- Links a servo crank in a robot's forearm to its hand; one of two rods that tilt the wrist.
- Both ends screw into bought ball-link eyes. From each ball's centre it is 14 mm to the eye's mouth, where an M3 thread 7 mm deep begins.
- Distance between ball centres: 74 mm, to be set at assembly within a few tenths.
- Load: up to 330 N at the end of the crank's swing, push or pull, reversing as the hand moves. The balls pass on no bending.
- It works inside a forearm that is open at the wrist, dry, and should need no care.
- 200 a year.

Between the eyes' mouths there are 74 - 28 = 46 mm. With 6 mm of thread in each eye, the rod is 58 mm long.

It is bright 303 bar, 4 mm thick, turned down and threaded M3 at both ends. This steel cuts freely and needs no coating. Each end has 7 mm of thread and then a 2 mm relief, so the eye can move either way. Half a turn of one eye changes the length by 0.25 mm, which is fine enough for zeroing the wrist. Only 1 mm of thread stays outside each eye, too little for a lock nut. So once the length is found, both eyes are screwed on with medium thread lock; without it the reversing load would work them loose.

The relief is the weakest place: 2.25 mm across, or 4 mm², so 330 N makes 83 MPa. In compression the 4 mm body buckles at π² × 193,000 × 12.6 / 74² = 4.4 kN, far above the load. A chamfer at each tip starts the thread.

The part in build123d (millimetres):

```python
"""Short wrist rod."""

import math
from build123d import *

PITCH = {2: 0.4, 2.5: 0.45, 3: 0.5, 4: 0.7, 5: 0.8, 6: 1, 8: 1.25}
WRIST_SERVOS = {1: 112, -1: 74}  # heights of the servos that face back and front
LINK_REACH = 14
PUSH_ROD_D = 4
PUSH_ROD_END = 9


def face_of(edges):
    face = Face(Wire(edges))
    return face if face.normal_at().Z > 0 else -face


def outline(*corners):
    """A polygon of corners (x, y) or (x, y, radius)."""
    points, turns = [Vector(c[0], c[1]) for c in corners], []
    for k, (p, corner) in enumerate(zip(points, corners)):
        if len(corner) == 2:
            turns.append((p,))
            continue
        a, b = (points[k - 1] - p).normalized(), (points[(k + 1) % len(points)] - p).normalized()
        half, r = math.acos(a.dot(b)) / 2, corner[2]
        turns.append((p + a * (r / math.tan(half)), p + (a + b).normalized() * (r / math.sin(half) - r), p + b * (r / math.tan(half))))
    return joined(turns)


def joined(turns):
    """Corners (one point) and arcs (three), with straight lines between them."""
    edges = []
    for turn, following in zip(turns, turns[1:] + turns[:1]):
        if len(turn) == 3:
            edges.append(Edge.make_three_point_arc(*turn))
        if (following[0] - turn[-1]).length > 1e-6:
            edges.append(Edge.make_line(turn[-1], following[0]))
    return face_of(edges)


def half_section(*corners):
    """Corners (radius, z), to revolve about Z."""
    return Plane.XZ * outline(*corners)


def turned(*corners):
    with BuildPart() as piece:
        revolve(half_section(*corners), Axis.Z)
    return piece.part


def threaded_rod(d, body, length, reach):
    """A push rod with a thread and its relief at each end."""
    r, core = d / 2, (d - 1.5 * PITCH[d]) / 2
    end = [(0, 0), (r - 0.5, 0), (r, 0.5), (r, reach - 2), (core, reach - 2), (core, reach), (body / 2, reach)]
    return turned(*end, *((x, length - z) for x, z in reversed(end)))


def push_rod_length(height):
    return height - 2 * (LINK_REACH - 6)


height = WRIST_SERVOS[-1]

result = threaded_rod(3, PUSH_ROD_D, push_rod_length(height), PUSH_ROD_END)
```
